- A rail for two suction-cup holders on a slab lifter, one on each side of its middle.
- Datum: the rail's middle. There it is welded across a 60 mm wide sleeve.
- Holders: 80 mm long, with a square opening of 36.5 mm. They are slid on from the ends and clamped by a screw that presses on one side.
- Each holder's centre must travel from 69 to 545 mm from the middle. It must not slide off, yet must come off for service.
- Load: up to 710 N at a holder, square to the rail.
- Plastic caps close the ends.
- Wet and dusty.
- 240 a year.

The holder's opening calls for a 35 mm square tube, with 0.75 mm of play a side. Wall and steel follow from bending. A holder at 545 mm stands 515 mm from the sleeve's edge, so 710 N gives 366 N m. A 2.5 mm wall has a section modulus of 3.02 cm³, and the stress is 120 MPa. S355 carries that with a factor of nearly three.

The bar is 1,200 mm long. An M6 stop screw sits 10 mm from each end, and its 10 mm head stops the holder at 545 mm. Both walls are tapped in one pass, so the screw holds without a nut, and unscrewing it frees the holder. The holes lie outside the loaded length and do not weaken it.

Sawing and tapping are the only steps before the bar is welded to its sleeve and zinc-plated.

The part in build123d (millimetres):

```python
"""Crossbar."""

from build123d import *

Y = Vector(0, 1, 0)
M6 = (6, 1, 5)
BAR = (35, 2.5, 5)
BAR_L = 1200
STOP_IN = 10


def bore(at, along, d, depth, **more):
    return dict(at=tuple(Vector(at)), along=tuple(along), d=d, depth=depth, **more)


def tapped(at, along, thread, length, depth=None):
    return bore(at, along, thread[2], depth or length + 2 * thread[1], tap=thread[0], pitch=thread[1], tap_depth=length)


def tapped_through(at, along, thread, wall):
    return tapped(at, along, thread, wall + 2 * thread[1], wall + 4 * thread[1])


BAR_HOLES = [tapped_through((0, -BAR[0] / 2, s * (BAR_L / 2 - STOP_IN)), Y, M6, BAR[0]) for s in (-1, 1)]
UP = (Align.CENTER, Align.CENTER, Align.MIN)
CUT = Mode.SUBTRACT
POINT = 0.3  # height of a 118 degree drill's point, in diameters


def profile(points):
    """A half section (r, z) to revolve about z."""
    with BuildSketch(Plane.XZ) as sketch:
        Polygon(*points, align=None)
    return sketch.sketch


def rod(at, along, d, length, mode=Mode.ADD):
    with Locations(Plane(at, z_dir=along)):
        Cylinder(d / 2, length, align=UP, mode=mode)


def drill(holes):
    for hole in holes:
        at, along, d = Vector(hole["at"]), Vector(hole["along"]), hole.get("ream", hole["d"])
        with Locations(Plane(at, z_dir=along)):
            add(Solid.revolve(profile([(0, 0), (d / 2, 0), (d / 2, hole["depth"]), (0, hole["depth"] + POINT * d)]).face(), 360, Axis.Z), mode=CUT)
        if "tap" in hole:
            rod(at, along, hole["tap"], hole["tap_depth"], CUT)
        if "countersink" in hole:
            with Locations(Plane(at, z_dir=along)):
                Cone(hole["countersink"] / 2, 0, hole["countersink"] / 2, align=UP, mode=CUT)


section = BAR
start = -BAR_L / 2
end = BAR_L / 2
holes = BAR_HOLES
deep = None

side, wall, r = section
deep = deep or side
with BuildPart() as part:
    with BuildSketch(Plane.XY.offset(start)):
        RectangleRounded(deep, side, r)
        RectangleRounded(deep - 2 * wall, side - 2 * wall, r - wall, mode=CUT)
    extrude(amount=end - start)
    drill(holes)

result = part.part
```
